The inboard side of a wheel motor needs a lid that turns with the wheel, holds its second bearing and carries the ring magnet for the angle sensor. Measure z outward from the middle of the tread.

- Hub: 80 outside, mouth at z = -19, bore 68, six M3 threads on a 74 circle.
- Bearing: 6001, 28 x 8, from z = -37 to -29, on a fixed axle. The lid keeps it from moving inboard.
- Ring magnet: 40 x 32 x 3, its outer face at z = -20, concentric with the bearing.
- A fixed sensor board, 52 across, ends at z = -17.6; its screw heads reach z = -19.6.
- Fixed chassis parts begin at z = -41.
- Load at the bearing: about 25 N, at 533 rpm.
- Needed: 6,000 a year.

Everything on this lid has to share the hub's axis, so spigot, magnet seat and bearing seat are turned from 6061 bar in one chucking. The spigot, 2 mm long, centres in the hub's 68 mm bore.

The bearing sits well inboard of the hub's mouth. A boss of 36 diameter reaches back to it and leaves a 4 mm wall. The bearing goes in from the outboard side against a 24 mm lip. The boss ends at z = -39, 2 mm short of the chassis.

The magnet lies in a 1 mm recess of 40.1, which centres it for bonding and puts its face at z = -20, 2.4 mm from the sensor board. Round it the web is thinned to 3 mm, while the rim stays 6 mm thick under the six screws. Their holes are plain 3.4 mm, because the spigot does the centring.

The model, in CadQuery:

```python
"""Hub cover."""

import cadquery as cq

CLEAR = {2: 2.2, 3: 3.4, 4: 4.5, 5: 5.5, 6: 6.6}  # ISO 273 clearance holes
BEARING_D = 28
SEAT_D = BEARING_D - 0.02
BEARING_LIP_D = 24
LEAD_IN = 0.5
HUB_D, HUB_BORE, HUB_MOUTH = 80, 68, -19
INNER_BEARING_Z = -37
LID_T, LID_WEB, LID_SPIGOT, LID_BOSS_D = 6, 3, 2, 36
LID_PCD, LID_SCREWS = 74, 6
RING_D = 40
RING_Z = -23

LID_Z = HUB_MOUTH - LID_T
LID_BOTTOM = INNER_BEARING_Z - 2
SPIGOT_TOP = HUB_MOUTH + LID_SPIGOT
SPIGOT_R = (HUB_BORE - 0.04) / 2

# half section as (radius, z), lead-in chamfers included
LID_SECTION = [
    (BEARING_LIP_D / 2, LID_BOTTOM),
    (LID_BOSS_D / 2 - LEAD_IN, LID_BOTTOM),
    (LID_BOSS_D / 2, LID_BOTTOM + LEAD_IN),
    (LID_BOSS_D / 2, LID_Z),
    (HUB_D / 2, LID_Z),
    (HUB_D / 2, HUB_MOUTH),
    (SPIGOT_R, HUB_MOUTH),
    (SPIGOT_R, SPIGOT_TOP - LEAD_IN),
    (SPIGOT_R - LEAD_IN, SPIGOT_TOP),
    (HUB_BORE / 2 - 3, SPIGOT_TOP),
    (HUB_BORE / 2 - 3, LID_Z + LID_WEB),
    ((RING_D + 0.1) / 2, LID_Z + LID_WEB),
    ((RING_D + 0.1) / 2, RING_Z),
    (SEAT_D / 2 + LEAD_IN, RING_Z),
    (SEAT_D / 2, RING_Z - LEAD_IN),
    (SEAT_D / 2, INNER_BEARING_Z),
    (BEARING_LIP_D / 2, INNER_BEARING_Z),
]

lid = cq.Workplane("XZ").polyline(LID_SECTION).close().revolve(360, (0, 0), (0, 1))

screw_holes = (
    cq.Workplane("XY", origin=(0, 0, LID_Z))
    .polarArray(LID_PCD / 2, 0, 360, LID_SCREWS)
    .circle(CLEAR[3] / 2)
    .extrude(LID_T)
)

result = lid.cut(screw_holes)
```
